- Closes the top of a linear slide against falling screws and chips; lifted off for greasing, so it should come away with few screws.
- Heights are from the slide's underside, x from the front end of its base's side walls; the base's floor runs on 24 ahead of that.
- Front: rests on a support at height 66, with M4 threads at x 1.5, 25 either side of centre. A nose cap begins ahead of x -5.5.
- Rear: a belt housing's face at x 396 carries two 3 mm pins, 6 long, at height 69.8, 25 either side of centre. Two rubber pads just ahead of it push up with their tops at 66.4 when free.
- Moving carriage: wings from 56 outward on both sides; between them, clear of both ends, nothing rises above 60 but a grease nipple, which reaches 66.2 and stays within 15 of the centre.
- A fixture plate may pass at height 78.
- 1,200 a year.

One section serves the whole length, so I extrude it in 6063, saw it to 401.1 mm and anodise it. That leaves a 0.2 seam at each end.

The shell is 110 wide, 1 mm clear of each wing, and 3 thick in its flat middle. Its sloping shoulders thin from 2.7 to 2.5, with lips 2.5 thick that turn down to height 62. Two low ridges reach 74, which leaves 4 under a fixture plate.

Two ribs, 11 wide, run underneath at 25 from the centre and do three jobs. At the front they rest on the support, and their 7.5 mm depth sinks the M4 heads with 3.3 left under them. At the rear they take the pin holes, 3.4 wide and 8 deep. There they also press the pads by 0.4, which holds the cover up against the pins and stops rattle. So two screws are enough.

Both sawn ends are broken by 0.3 all round. Breaking only the edges that a hand meets with the cover in place would leave the top edge at the rear sharp, and so too the ribs and the underside between the shoulders at both ends. A hand meets these when the cover is off for greasing.

CAD program (CadQuery, mm):

```python
"""Cover."""

import math
import cadquery as cq

CLEARANCE = {3: 3.4, 4: 4.5, 5: 5.5, 6: 6.6}
DRILL_POINT = 140
LEAD_IN = 0.5
EDGE_BREAK = 0.3  # on the extrusions' cut edges that a hand meets
BASE_L = 385
PLATE_T = 11
PLATE_X1 = BASE_L + PLATE_T
TOP_Z, COVER_HALF, LIP_Z, COVER_R, COVER_GAP = 73.5, 55, 62, 4.5, 0.2
CAP_STEP_X = -5.5
COVER_X0, COVER_X1 = CAP_STEP_X + COVER_GAP, PLATE_X1 - COVER_GAP  # a seam parts the cover from the belt box
FLAT_HALF, RIDGE_Y0, RIDGE, RIDGE_FOOT, SHOULDER_Z = 32.5, 33, (35, 74), (35.5, 73.3), 68.5
COVER_T, LIP_T, RIB_Z, RIB_W = 3, 2.5, 66, 11
COVER_SCREW_X = 1.5
COVER_SCREW_Y = 25
COVER_BORE = 8
COVER_BORE_DEPTH = 4.2
PIN_D = 3
PIN_Z = 70
PIN_PLAY = 0.4
PIN_HOLE_DEPTH = 8
SIDES = (-1, 1)
COVER_HOLES = [(COVER_SCREW_X, s * COVER_SCREW_Y) for s in SIDES]
COVER_PIN_HOLES = [(s * COVER_SCREW_Y, PIN_Z) for s in SIDES]


def both_sides(half):
    """A symmetric outline from its +y half, which runs from the bottom to the top."""
    return [*half, *((-y, *rest) for y, *rest in reversed(half))]


def outline(corners):
    """A face through corners (u, v) or (u, v, radius)."""
    points = [c[:2] for c in corners]
    sketch = cq.Sketch().polygon([*points, points[0]])
    for u, v, radius in (c for c in corners if len(c) > 2):
        sketch = sketch.reset().vertices(cq.selectors.NearestToPointSelector((u, v, 0))).fillet(radius)
    return sketch.reset()


def hole(*steps, mouth=0, point=False):
    """The room of a hole below z = 0, from steps (diameter, depth), with a chamfered mouth and a drill's point."""
    profile, top = [(0, 0), (steps[0][0] / 2 + mouth, 0)], mouth
    for d, depth in steps:
        profile += [(d / 2, -top), (d / 2, -depth)]
        top = depth
    tip = top + point * steps[-1][0] / 2 / math.tan(math.radians(DRILL_POINT / 2))
    profile.append((0, -tip))
    return cq.Workplane("XZ").polyline(profile).close().revolve(360, (0, 0, 0), (0, 1, 0)).val()


def cover_shoulder():
    """The corners of the +y shoulder: out along its underside, round the lip, and back over the ridge."""
    inner_y = COVER_HALF - LIP_T
    return [(RIDGE_FOOT[0], TOP_Z - COVER_T), (inner_y, SHOULDER_Z - LIP_T + 0.6, COVER_R - LIP_T), (inner_y, LIP_Z, 0.5), (COVER_HALF, LIP_Z, 0.5),
            (COVER_HALF, SHOULDER_Z, COVER_R), RIDGE_FOOT, RIDGE, (RIDGE_Y0, RIDGE[1]), (FLAT_HALF, TOP_Z)]


def cover_section():
    under_z, rib_y0, rib_y1 = TOP_Z - COVER_T, COVER_SCREW_Y - RIB_W / 2, COVER_SCREW_Y + RIB_W / 2
    return both_sides([(rib_y0, under_z, 1), (rib_y0, RIB_Z, 0.5), (rib_y1, RIB_Z, 0.5), (rib_y1, under_z, 1), *cover_shoulder()])


screw_hole = hole((COVER_BORE, COVER_BORE_DEPTH), (CLEARANCE[4], TOP_Z - RIB_Z), mouth=EDGE_BREAK)
pin_hole = hole((PIN_D + PIN_PLAY, PIN_HOLE_DEPTH), mouth=LEAD_IN, point=True)

cover = (
    cq.Workplane("YZ", origin=(COVER_X0, 0, 0))
    .placeSketch(outline(cover_section()))
    .extrude(COVER_X1 - COVER_X0)
    # both sawn ends are broken all round, for a hand meets every edge when the cover is off
    .faces("|X")
    .edges()
    .chamfer(EDGE_BREAK)
)
cover = (
    cover.copyWorkplane(cq.Workplane("XY", origin=(0, 0, TOP_Z)))
    .pushPoints(COVER_HOLES)
    .cutEach(lambda loc: screw_hole.moved(loc), True)
)
cover = (
    cover.copyWorkplane(cq.Workplane("YZ", origin=(COVER_X1, 0, 0)))
    .pushPoints(COVER_PIN_HOLES)
    .cutEach(lambda loc: pin_hole.moved(loc), True)
)

result = cover
```
